The top of a rotary table turns on a spigot in a fixed boss. Design the part on the spigot's end that stops the top lifting.

Take the boss's flat underside as datum. Its bore is 45 mm, and the spigot ends 0.5 mm inside it, with four M5 threads 11 mm deep on a 32 mm circle. The recess below is 64 mm across and 12 mm deep, down to the machine's table, which nothing may touch.

The part turns with the spigot, in oil. The fitter sets its play under the boss to 0.03 mm, and resets it after wear. An M10 drawbar comes up the axis; leave 5.5 mm under the part for its head, 20 mm wide.

With the table upright, 200 N of work, centred 120 mm beyond the bore, tips the top about its rim, at 75 mm radius. Yearly need: 1,500.

A flat disc does this job, turned from free-cutting steel, drilled, tumbled and blackened. The load is small: 200 N x 120 mm / (75 + 29.5) mm = 230 N at the disc's edge.

At 60 mm across, it runs under the boss on a ring 7 mm wide and leaves 2 mm all round in the recess.

Play is set by opposed screws. Four M5 screws through 5.5 mm holes pull the plate up. Four set screws, in M5 threads midway between them, push on the spigot's end and hold the plate off. Without them, the pulling screws would draw it hard against the boss and the table would jam.

The 6 mm thickness leaves 5.97 mm below. The 5 mm screw heads then end 1 mm above the machine's table; a 7 mm plate would bring them down onto it. The 18 mm hole passes the drawbar, whose head fits between the screw heads.

CAD program (OpenSCAD, mm):

```openscad
// Retaining plate. Four screws draw it up and four set screws stand it off the spigot
// Its lower face lies on z = 0; the boss's underside, the datum, is then at z = 6.03

$fn = 96;

EDGE = 0.5;
CLEAR = 5.5;        // clearance hole, M5
SCREWS = 4;         // on each bolt circle
SCREW_TURN = 45;
PLATE_D = 60;
PLATE_T = 6;
PLATE_BORE = 18;
PLATE_PCD = 32;

eps = 0.01;

module bolt_circle(d, turn = SCREW_TURN) {
    for (k = [0 : SCREWS - 1])
        rotate([0, 0, turn + k * 360 / SCREWS])
            translate([d / 2, 0, 0])
                children();
}

module hole(d) {
    translate([0, 0, -eps])
        cylinder(d = d, h = PLATE_T + 2 * eps);
}

difference() {
    // the (radius, z) section of the turned plate
    rotate_extrude()
        polygon([
            [PLATE_BORE / 2, 0],
            [PLATE_D / 2 - EDGE, 0],
            [PLATE_D / 2, EDGE],
            [PLATE_D / 2, PLATE_T - EDGE],
            [PLATE_D / 2 - EDGE, PLATE_T],
            [PLATE_BORE / 2, PLATE_T]
        ]);

    bolt_circle(PLATE_PCD)
        hole(CLEAR);
    bolt_circle(PLATE_PCD, 0)
        hole(5);
}
```
